Design the piston of a double-acting air cylinder with a 10 mm bore, 2 to 8 bar, 0.4 m/s. Datum: its front metal face; distances rearwards.
- Free length in the bore is 19 mm and the stroke 6.7 mm, so the piston with its buffers is 12.3 mm long.
- Buffers: rubber rings 9 x 6 x 1 mm, one at each end, each standing 0.3 mm beyond the metal.
- Ring magnet: 9 x 6 x 3 mm, directly behind the front buffer.
- Guide ring: 9.92 mm outside, 8 mm bore, 3 mm long, uncut. Only this ring may rub on the bore.
- Seal: O-ring 7 x 1.5 mm.
- Rod: 3.95 mm, entering 2 mm from the front, then an M2.5 stud 5.5 mm long. It must not leak, and the piston is turned on to it from the rear.
- Load: 63 N from the air; up to 125 N through the rod at rest.
- 4,000 a year.

Everything is stacked on one axis, so this is a lathe part. I use 6061-T6, which keeps the moving mass down and does not disturb the magnet's field.

The metal is 12.3 − 0.6 = 11.7 mm long. A 5.9 mm nose carries the front buffer and the magnet up to 3.7 mm. Then a 7.97 mm seat takes the guide ring, slid on from the front. The magnet, once glued, shuts it in, so the ring needs no split.

The lands are 9.7 mm, 0.15 mm from the bore on each side. The guide ring's play on both its faces adds up to about 0.055 mm, so metal stays clear. The seal groove is 7.3 mm in diameter and 2 mm wide. It squeezes the ring by (1.5 − 1.35) / 1.5 = 10%, enough to seal with low friction.

The rod's hole is blind, 9 mm deep, so no air can pass along the thread. A screwdriver slot 1.2 mm deep in the rear nose leaves 1.5 mm of metal above it.

The part in build123d (millimetres):

```python
"""Piston."""

from build123d import *

LEAD = 0.3  # lead-in chamfers
BORE_DEPTH = 24
GUIDE_D = 4
OPEN_STROKE, SHUT_STROKE = 6.3, 0.4  # the piston's travel forwards and rearwards, 6.7 in all
GLAND_L = 5
BUFFER_T = 1
BUFFER_PROUD = 0.3
PISTON_D, PISTON_NOSE_D, PISTON_LAND = 9.7, 5.9, 1.1
PISTON_NOSE_L = BUFFER_T - BUFFER_PROUD
PISTON_L = BORE_DEPTH - GLAND_L - OPEN_STROKE - SHUT_STROKE - 2 * BUFFER_PROUD
MAGNET_L = 3
BAND_SEAT_D, BAND_AT = 7.97, PISTON_NOSE_L + MAGNET_L
PISTON_GROOVE_D, PISTON_GROOVE_W = 7.3, 2
LANDS_END = PISTON_L - PISTON_NOSE_L
PISTON_GROOVE_AT = LANDS_END - PISTON_LAND - PISTON_GROOVE_W
LANDS_AT = PISTON_GROOVE_AT - PISTON_LAND
SOCKET_DEPTH, SLOT_L, SLOT_W, SLOT_DEPTH = 2, 4.2, 1, 1.2
STUD_M = 2.5
STUD_HOLE_DEPTH = 9


def half_section(*corners):
    """Half section of a round piece about z, from (diameter, z) corners."""
    with BuildSketch(Plane.XZ) as section:
        with BuildLine():
            Polyline(*[(d / 2, z) for d, z in corners], close=True)
        make_face()
    return section.sketch


groove_end = PISTON_GROOVE_AT + PISTON_GROOVE_W
section = half_section(
    (0, 0), (PISTON_NOSE_D - 2 * LEAD, 0), (PISTON_NOSE_D, LEAD), (PISTON_NOSE_D, BAND_AT),
    (BAND_SEAT_D - 2 * LEAD, BAND_AT), (BAND_SEAT_D, BAND_AT + LEAD), (BAND_SEAT_D, LANDS_AT), (PISTON_D, LANDS_AT),
    (PISTON_D, PISTON_GROOVE_AT), (PISTON_GROOVE_D, PISTON_GROOVE_AT), (PISTON_GROOVE_D, groove_end), (PISTON_D, groove_end),
    (PISTON_D, LANDS_END - LEAD), (PISTON_D - 2 * LEAD, LANDS_END), (PISTON_NOSE_D, LANDS_END),
    (PISTON_NOSE_D, PISTON_L - LEAD), (PISTON_NOSE_D - 2 * LEAD, PISTON_L), (0, PISTON_L))
with BuildPart() as piston:
    revolve(section, Axis.Z)
    # Screwdriver slot
    with BuildSketch(Plane.XY.offset(PISTON_L)):
        SlotOverall(SLOT_L, SLOT_W)
    extrude(amount=-SLOT_DEPTH, mode=Mode.SUBTRACT)
    with Locations(Rot(180, 0, 0)):
        CounterSinkHole(GUIDE_D / 2, GUIDE_D / 2 + LEAD, SOCKET_DEPTH, 90)
        Hole(STUD_M / 2, STUD_HOLE_DEPTH)

result = piston.part
```
